Please design a servo motor's front end, which carries it on its gearbox and holds the front bearing. Distances are from the mounting face.

- Gearbox: 140 mm square pad, 102 H7 bore with oil behind it, four M10 screws on a 160 mm circle at the corners. Two opposite positions also need M12 x 1.25 threads for removal tools.
- Bearing 35 x 72 x 17, front face 4 mm ahead. A clamp plate with four M5 screws on a 90 mm circle lies on its rear face.
- Shaft seal 30 x 55 x 7, its back 12 mm ahead.
- Stator housing: face 18 mm behind, 128 H7 bore, four M6 threads at (−39, 63.5) and its quarter turns, seen from behind.
- Keep 120 mm diameter clear for the windings from 19.5 mm behind.

The peak tooth force is 3.2 kN, 98 mm ahead, and puts 5.4 kN on the bearing. 4,000 a year.

The part has deep pockets and round seats, and it carries 5.4 kN beside oil. I cast it in A356 in a gravity die, heat treat it to T6 and turn the seats. At 4,000 a year the die saves cutting most of a solid block to chips.

- The ears are 15.5 mm thick. Inside, four 4 mm ribs tie the bearing boss to the rim.
- The bearing boss ends 0.15 mm below the bearing's rear face, so the plate clamps the ring and not the boss.
- The pilot is 102 h7, with a groove of 96.6 mm root for a 3.5 mm O-ring: 2.7 mm of height, 23% squeeze.
- The M6 screws go in from the front. Their seats are sunk 10.5 mm, so with a 1.6 mm washer the heads stay 2.9 mm below the mounting face.
- The rear spigot is 6.5 mm long and carries its own O-ring groove.
- Cut edges that a hand meets are broken 0.3 to 0.6 mm.

CAD program (CadQuery, mm):

```python
"""Front flange."""

from math import cos, hypot, radians, sin, tan
import cadquery as cq

FRAME = 140  # across the flats
FLAT_W = 90  # width of each flat
ROUND_D = 141  # the round between the flats
FLAT_EDGE_R, FLAT_ROOT_R = 4, 6
Z_EAR = 15.5
Z_HOUSING = 18
SEAM = 0.3  # chamfer at the seams
EDGE_BREAK = 0.4  # on the flange's cut edges that a hand meets
CORNER_D, CORNER_R, FACE_EDGE = 181, 10, 0.6  # the flange's corners, and the chamfer round its mounting face
MOUNT_PCD, MOUNT_HOLE = 160, 11  # four M10 screws, ISO 273 medium
JACK_D = 12  # two of the holes are tapped M12 x 1.25 for the removal tools; the M10 screws pass their core
PILOT_D, Z_PILOT = 102, -16.5  # h7, in the gearbox's H7 bore
PILOT_GROOVE_D = 96.6
PILOT_GROOVE_W = 4.5
Z_PILOT_RING = -8
PILOT_GROOVE_EDGE = 0.3  # its lips are broken, so that they don't nick the ring
RECESS_D, Z_RECESS = 81, -11
BOSS_D, Z_BOSS = 61, -21
SCREW_ALONG, SCREW_OUT = 39, 63.5  # the housing screws form a pinwheel
NOTCH_W, NOTCH_DEPTH = 13, 10.5
STOCK = 1.2
DRAFT_OUT, DRAFT_IN, DRAFT_DEEP, DRAFT_SHORT = 1, 2, 3, 4
CAST_R = 1.5
RIB = 4
FRONT_REGISTER_D = 128
REGISTER_PLAY = 0.06
SPIGOT_L = 6.5
SPIGOT_GROOVE_DEPTH = 1.6
SPIGOT_GROOVE_W = 2.5
SPIGOT_LAND = 2
LEAD_IN = 0.5
SEAL_LEAD_L, SEAL_LEAD = 1.5, 0.5  # the lead-in that a seal passes
SEAL_D = 55
Z_SEAL_SEAT = -12
WEB_BORE, BEARING_RELIEF_D, Z_WEB = 48, 64, -7
FRONT_BEARING = (35, 72, 17)  # 6207
Z_FRONT_BEARING = -4
Z_BEARING_PLATE = Z_FRONT_BEARING + FRONT_BEARING[2]
CLAMP_NIP = 0.15  # a clamped ring stands so far proud of its boss
BEARING_BOSS_D, FLANGE_ROOM_D, Z_FLANGE_FLOOR = 82, 121, 4.5
PLATE_PCD, PLATE_BOSS_D = 90, 11
PITCH = {4: 0.7, 5: 0.8, 6: 1, 8: 1.25, 12: 1.25}
CLEARANCE = {4: 4.5, 5: 5.5, 6: 6.6}
PLATE_TAP = (5, 11, 13.5)
DRILL_POINT = 140


def polar(r, angle):
    return r * cos(radians(angle)), r * sin(radians(angle))


def circle_of(d, count, start=0):
    return [polar(d / 2, start + 360 * k / count) for k in range(count)]


def pinwheel(x, y):
    return [(x, y), (-y, x), (-x, -y), (y, -x)]


def slope(length, angle):
    return length * tan(radians(angle))


HOUSING_SCREWS = pinwheel(-SCREW_ALONG, SCREW_OUT)
MOUNT_HOLES = circle_of(MOUNT_PCD, 4, 45)
PLAIN_HOLES, JACK_HOLES = MOUNT_HOLES[::2], MOUNT_HOLES[1::2]
PLATE_SCREWS = circle_of(PLATE_PCD, 4)
RECESS_LIP = RECESS_D / 2 - slope(STOCK, DRAFT_SHORT)  # the radius at which the cast recess meets the pilot's turned face


def turned(*points):
    """A body of revolution through (radius, z) points."""
    return cq.Workplane("XZ").polyline(points).close().revolve(360, (0, 0, 0), (0, 1, 0))


def round_end(body, z0, z1, r):
    return body.faces(">Z" if z1 > z0 else "<Z").edges().fillet(r) if r else body


def drafted(outline, z0, z1, angle, end_r=0):
    """The outline drawn from z0 to z1, narrowing by the draft angle; end_r rounds the far end."""
    way = 1 if z1 > z0 else -1
    plane = cq.Plane((0, 0, z0), (1, 0, 0), (0, 0, way))
    body = cq.Workplane(plane).placeSketch(outline).extrude(abs(z1 - z0), taper=angle)
    return round_end(body, z0, z1, end_r)


def drafted_disc(d, z0, z1, angle, end_r=0):
    way, length = 1 if z1 > z0 else -1, abs(z1 - z0)
    cone = cq.Solid.makeCone(d / 2, d / 2 - slope(length, angle), length, cq.Vector(0, 0, z0), cq.Vector(0, 0, way))
    return round_end(cq.Workplane(obj=cone), z0, z1, end_r)


def holes(places, d):
    return cq.Workplane("XY").pushPoints(places).circle(d / 2).extrude(Z_HOUSING)


def tapped(tap, z):
    """Blind tapped hole down from z: the thread at its major diameter, then the tap drill and its point."""
    d, thread, drilled = tap
    core = round(d - PITCH[d], 1) / 2
    section = [(0, 0), (d / 2, 0), (d / 2, thread), (core, thread), (core, drilled), (0, drilled + slope(core, 90 - DRILL_POINT / 2))]
    return turned(*[(r, z - deep) for r, deep in section])


def near(a, b):
    return abs(a - b) < 1e-3


def rim(body, z):
    """The outer edges of the flat face at z."""
    face = body.faces("|Z").filter(lambda f: near(f.Center().z, z)).val()
    return body.newObject(face.outerWire().Edges())


def spigot(d, z):
    """(radius, z) along a spigot, from its root to its end, with its O-ring groove."""
    r, end = (d - REGISTER_PLAY) / 2, z + SPIGOT_L
    root, first = d / 2 - SPIGOT_GROOVE_DEPTH, z + SPIGOT_LAND
    second = first + SPIGOT_GROOVE_W
    return [(r, z), (r, first), (root, first), (root, second), (r, second), (r, end - LEAD_IN), (r - LEAD_IN, end)]


def flange_outline(grow=0):
    return (
        cq.Sketch()
        .rect(FRAME + 2 * grow, FRAME + 2 * grow)
        .circle(CORNER_D / 2 + grow, mode="i")
        .vertices()
        .fillet(CORNER_R + grow)
        .reset()
    )


def frame_outline():
    """Four flats on a round, with the corners left clear for the mounting screws."""
    return (
        cq.Sketch()
        .circle(ROUND_D / 2)
        .rect(FRAME, FLAT_W)
        .rect(FLAT_W, FRAME)
        .rect(FRAME, FRAME, mode="i")
        .clean()
        .vertices()
        .filter(lambda v: near(hypot(v.X, v.Y), ROUND_D / 2))
        .fillet(FLAT_ROOT_R)
        .reset()
        .vertices()
        .filter(lambda v: near(hypot(v.X, v.Y), hypot(FRAME / 2, FLAT_W / 2)))
        .fillet(FLAT_EDGE_R)
        .reset()
    )


def pocket_outline():
    """One of the four pockets between the bearing boss, its screw bosses and four ribs."""
    middle = (FRAME + RIB) / 2
    return (
        cq.Sketch()
        .circle(FLANGE_ROOM_D / 2 - 1)
        .circle(BEARING_BOSS_D / 2, mode="s")
        .push([(middle, middle)])
        .rect(FRAME, FRAME, mode="i")
        .reset()
        .parray(PLATE_PCD / 2, 0, 90, 2)
        .circle(PLATE_BOSS_D / 2, mode="s")
        .reset()
        .clean()
        .vertices()
        .fillet(2 * CAST_R)
        .reset()
    )


def flange_casting():
    top, end = Z_BEARING_PLATE - CLAMP_NIP + STOCK, Z_HOUSING + SPIGOT_L + STOCK
    recess = drafted_disc(RECESS_D, Z_PILOT - STOCK, Z_RECESS, DRAFT_SHORT).cut(
        drafted_disc(BOSS_D, Z_PILOT - STOCK, Z_RECESS, -DRAFT_SHORT)
    )
    casting = (
        drafted(flange_outline(), Z_EAR, -STOCK, DRAFT_OUT)
        .union(drafted_disc(PILOT_D + 3 * STOCK, -STOCK, Z_PILOT - STOCK, DRAFT_IN))
        .cut(recess.faces(">Z").edges().fillet(CAST_R))
        .union(drafted_disc(BOSS_D, Z_PILOT - STOCK, Z_BOSS - STOCK, DRAFT_SHORT))
        .union(drafted(frame_outline(), Z_EAR, Z_HOUSING + STOCK, DRAFT_IN))
        .union(drafted_disc(FRONT_REGISTER_D + 3 * STOCK, Z_HOUSING + STOCK, end, DRAFT_IN))
        .cut(drafted_disc(FLANGE_ROOM_D, end, top, DRAFT_IN))
    )
    pocket = drafted(pocket_outline(), top, Z_FLANGE_FLOOR, DRAFT_DEEP, CAST_R)
    for turn in range(0, 360, 90):
        casting = casting.cut(pocket.rotate((0, 0, 0), (0, 0, 1), turn))
    return (
        casting
        .cut(drafted_disc(FRONT_BEARING[1] - 1.5 * STOCK, top, Z_FRONT_BEARING + STOCK, DRAFT_IN))
        .cut(drafted_disc(BEARING_RELIEF_D, Z_FRONT_BEARING + STOCK, Z_WEB, DRAFT_SHORT, 1))
        .cut(drafted_disc(SEAL_D - 1.5 * STOCK, Z_BOSS - STOCK, Z_SEAL_SEAT - STOCK, DRAFT_DEEP))
        .cut(drafted_disc(WEB_BORE, Z_WEB, Z_SEAL_SEAT - STOCK, DRAFT_SHORT))
    )


def face_chamfer():
    """What the chamfer round the mounting face takes off; it runs on past the screws' seats."""
    outline = flange_outline(FACE_EDGE - slope(Z_EAR, DRAFT_OUT))
    return cq.Workplane("XY").circle(FRAME).extrude(2 * FACE_EDGE).cut(drafted(outline, 2 * FACE_EDGE, 0, 45))


def on_notch_mouth(edge):
    """Whether the edge is one where a screw's notch opens through the mounting face or the rim."""
    c = edge.Center()
    beside = any(hypot(c.x - x, c.y - y) < 10 for x, y in HOUSING_SCREWS)
    return beside and c.z < NOTCH_DEPTH + 0.1 and (near(c.z, 0) or max(abs(c.x), abs(c.y)) > FRAME / 2 - 1)


def on_mount_hole(edge):
    c = edge.Center()
    return edge.geomType() == "CIRCLE" and near(hypot(c.x, c.y), MOUNT_PCD / 2)


pilot, seal, seat, top = PILOT_D / 2, SEAL_D / 2, FRONT_BEARING[1] / 2, Z_BEARING_PLATE - CLAMP_NIP
flanks = Z_PILOT_RING - PILOT_GROOVE_W / 2, Z_PILOT_RING + PILOT_GROOVE_W / 2
flange = flange_casting().intersect(
    turned((0, Z_SEAL_SEAT), (seal, Z_SEAL_SEAT), (seal, Z_BOSS + SEAL_LEAD_L), (seal + SEAL_LEAD, Z_BOSS),  # seal seat
           (BOSS_D / 2 + 2, Z_BOSS), (RECESS_LIP - EDGE_BREAK, Z_PILOT + 2 * EDGE_BREAK), (RECESS_LIP + EDGE_BREAK, Z_PILOT),  # the recess's broken lip
           (pilot - SEAL_LEAD, Z_PILOT), (pilot, Z_PILOT + SEAL_LEAD_L),
           (pilot, flanks[0] - PILOT_GROOVE_EDGE), (pilot - PILOT_GROOVE_EDGE, flanks[0]), (PILOT_GROOVE_D / 2, flanks[0]),  # O-ring groove
           (PILOT_GROOVE_D / 2, flanks[1]), (pilot - PILOT_GROOVE_EDGE, flanks[1]), (pilot, flanks[1] + PILOT_GROOVE_EDGE),
           (pilot, 0), (FRAME, 0), (FRAME, Z_HOUSING), *spigot(FRONT_REGISTER_D, Z_HOUSING),
           (FLANGE_ROOM_D / 2 - 2, Z_HOUSING + SPIGOT_L), (FLANGE_ROOM_D / 2 - 2, top),
           (seat + LEAD_IN, top), (seat, top - LEAD_IN), (seat, Z_FRONT_BEARING), (0, Z_FRONT_BEARING))
)
flange = rim(flange, Z_HOUSING).chamfer(SEAM)
flange = rim(flange, Z_BOSS).chamfer(EDGE_BREAK)

# the housing screws' seats break out of the rim
notch = (
    cq.Workplane("XY", origin=(0, 0, NOTCH_DEPTH))
    .center(-SCREW_ALONG, SCREW_OUT + NOTCH_W / 2)
    .slot2D(2 * NOTCH_W, NOTCH_W, 90)
    .extrude(-Z_EAR)
)
for turn in range(0, 360, 90):
    flange = flange.cut(notch.rotate((0, 0, 0), (0, 0, 1), turn))
flange = flange.edges().filter(on_notch_mouth).chamfer(EDGE_BREAK)
flange = flange.cut(face_chamfer())

flange = flange.cut(holes(HOUSING_SCREWS, CLEARANCE[6]))
flange = flange.cut(holes(PLAIN_HOLES, MOUNT_HOLE)).cut(holes(JACK_HOLES, JACK_D))
flange = flange.edges().filter(on_mount_hole).chamfer(EDGE_BREAK)
plate_hole = tapped(PLATE_TAP, top)
for x, y in PLATE_SCREWS:
    flange = flange.cut(plate_hole.translate((x, y, 0)))

result = flange
```
